At each of four lifting points, a hydraulic rod pushes up a cart's deck. Design the socket under the deck that receives it; 120 a year.

Datum is the deck's seat, measured downward. The seat has M10 threads on a 90 mm circle, four at 45 degrees, room for 112 mm diameter, and a 34 mm hole in its middle. The rod's end is 50 mm in diameter and carries a tilting saddle, whose flat top bears 15 mm below the seat through a bought sliding washer, 54 x 32 x 1.5 mm. The rod must be free to shift 3 mm any way, since it doesn't locate the deck.

A 16 x 70 mm spring pin, 58 mm down, passes through a 24 mm eye in the rod and holds the deck down. The rod widens to 70 mm at 91 mm down, and a cover below leaves an 84 mm hole. Worst push is 94 kN, worst pull 48 kN.

Push and pull take different paths. The push goes through the washer into a roof 13.5 mm thick, backed directly by the deck's seat, so it causes little bending. A recess 1 mm deep and 54.2 mm wide centres the washer. It is glued in, because the play in the rod's eye lets the saddle drop 4 mm away from it.

The bore is 56 mm, which gives the 50 mm rod its 3 mm all round. The body is 72 mm outside, to pass the cover's hole with 6 mm to spare, so the wall is 8 mm. It ends 80 mm down, 11 mm short of the rod's shoulder.

The pull sets the material. The pin is 2 mm shorter than the body is wide, so it reaches 7 mm into each wall. Each wall takes 24 kN from it on 16 x 7 mm, or 214 MPa, and about 300 MPa if the pin's chamfer, some 2 mm long, bears nothing. The 14 mm of metal below the hole resists tearing at about 107 MPa. 42CrMo4 bears that with a margin. The pin is a press fit in 16 mm reamed holes.

A flange 110 x 14 mm has four 11 mm holes for M10 screws. The part is turned from bar, drilled in a jig and blackened. A 24 mm hole opens the roof.

CAD program (CadQuery, mm):

```python
"""Rod socket, as it hangs under the deck. z points up and the deck's seat is z = 600 (LOAD_PAD_Z), so 58 mm down is z = 542."""

import math
import cadquery as cq

LOAD_PAD_Z = 600
ROD_END_D = 50
SEAT_FLOAT = 3
SLIDE_WASHER = (32, 54, 1.5)
SADDLE_Z = (572, 585)
ROD_PIN = (16, 70)
ROD_PIN_Z = 542
MOUNT_D = 110
MOUNT_T = 14
MOUNT_PCD = 90
MOUNT_BODY_D = 72
SOCKET_Z = 520
CLEARANCE = {3: 3.4, 4: 4.5, 5: 5.5, 6: 6.6, 8: 9, 10: 11, 12: 13.5, 16: 17.5, 20: 22}  # ISO 273


def ring_of(count, pcd, start=0):
    turns = [math.radians(start + k * 360 / count) for k in range(count)]
    return [(pcd / 2 * math.cos(a), pcd / 2 * math.sin(a)) for a in turns]


def half_section(*points):
    """The section of a turned piece, from (diameter, z) corners."""
    return cq.Workplane("XZ").polyline([(d / 2, z) for d, z in points]).close()


MOUNT_SCREWS = ring_of(4, MOUNT_PCD, 45)


def mount_outside(bottom):
    """From the lower end round the flange that bolts under the deck's seat."""
    under = LOAD_PAD_Z - MOUNT_T
    return [
        (MOUNT_BODY_D - 2, bottom),
        (MOUNT_BODY_D, bottom + 1),
        (MOUNT_BODY_D, under),
        (MOUNT_D - 2, under),
        (MOUNT_D, under + 1),
        (MOUNT_D, LOAD_PAD_Z - 1),
        (MOUNT_D - 2, LOAD_PAD_Z),
    ]


SOCKET_BORE, SOCKET_VENT, SOCKET_ROOF = ROD_END_D + 2 * SEAT_FLOAT, 24, SADDLE_Z[1] + SLIDE_WASHER[2]


def make_rod_socket():
    recess, ledge = SLIDE_WASHER[1] + 0.2, SOCKET_ROOF - 1
    socket = half_section(
        *mount_outside(SOCKET_Z),
        (SOCKET_VENT, LOAD_PAD_Z),
        (SOCKET_VENT, SOCKET_ROOF),
        (recess, SOCKET_ROOF),
        (recess, ledge),
        (SOCKET_BORE, ledge),
        (SOCKET_BORE, SOCKET_Z + 1),
        (SOCKET_BORE + 2, SOCKET_Z),
    ).revolve(360, (0, 0, 0), (0, 1, 0))
    screws = (
        cq.Workplane("XY", origin=(0, 0, LOAD_PAD_Z - MOUNT_T))
        .pushPoints(MOUNT_SCREWS)
        .circle(CLEARANCE[10] / 2)
        .extrude(MOUNT_T)
    )
    pin = (
        cq.Workplane("XZ", origin=(0, 0, ROD_PIN_Z))
        .circle(ROD_PIN[0] / 2)
        .extrude(MOUNT_D / 2, both=True)
    )
    return socket.cut(screws).cut(pin)


result = make_rod_socket()
```
